Straps are riveted to the curved corners of a body brace made of 1.5 mm ABS panels. A strap can pull with 370 N along the panel, on one 4 mm aluminium rivet, and the plain plastic won't hold that. Design a reinforcement for the inside of the panel.

The inner face is curved with a radius of 70.5 mm at half the places and 68.5 mm at the other half. At a third of the places, by the waist, it also bows toward the wearer across that curve, with a radius of about 300 mm on the wider corners and 400 mm on the tighter ones. One part should serve both. Allow 0.1 mm for adhesive. The rivet's tip is rolled over on your part to a diameter of 6 mm. A 4 mm foam liner lies over it, against the wearer, so it must be thin and have no sharp corners. Yearly need: 60.

In the bare panel, 370 N on a 4 mm rivet through 1.5 mm is 62 MPa, more than ABS bears. So the pull has to enter the panel over an area.

A plate of 26 × 18 mm, bonded to the panel, spreads it to about 0.9 MPa in the adhesive. In 0.8 mm of 6061-T6 the rivet's hole then sees 370 / (4 × 0.8) = 116 MPa, which the alloy takes, and the plate stays thin enough to vanish under the foam. The corners are rounded to 6 mm for the wearer's sake. The hole is 4.2 mm.

I bend the plate along its 26 mm length to a radius of 68.4 mm, which suits the tighter panels with their film of adhesive. On the wider ones its ends are off by less than 0.04 mm, and the adhesive fills that. By the waist the plate is straight where the panel bows, so its long edges stand off by 9² / (2 × 300) = 0.14 mm on the wider corners and 0.10 mm on the tighter ones. With the film of 0.1 mm that makes up to about 0.25 mm, so the adhesive must be a paste that fills such a gap.

The blanks are laser cut. At 26 mm they are too short for bending rolls, which would leave their ends flat, so each is pressed over a round bar with a rubber pad. The hard sheet springs back to about twice the bar's radius, so I'd start with a bar of 68 mm diameter and correct that on the first pieces. None of this needs a special tool.

The model, in CadQuery:

```python
"""Rivet backing. Bent to the panels' corners; the crown of its bonded face lies on z = 0."""

import cadquery as cq

REAR_CORNER = 70
SHELL_WALL = 1.5
RIVET_D = 4
BACKING, BOND = (26, 18, 0.8), 0.1  # bonded inside a panel under each rivet: 370 N ask 120 MPa of its hole and 0.9 of the bond
BACKING_R = REAR_CORNER - SHELL_WALL - BOND

plan = (
    cq.Workplane("XY")
    .box(BACKING[0], BACKING[1], 10)
    .edges("|Z")
    .fillet(6)
    .faces(">Z")
    .workplane(origin=(0, 0, 0))
    .hole(RIVET_D + 0.2)
)
bend = (
    cq.Workplane("XZ", origin=(0, 0, -BACKING_R))
    .circle(BACKING_R)
    .circle(BACKING_R - BACKING[2])
    .extrude(BACKING[1], both=True)
)
plate = plan.intersect(bend)

result = plate
```
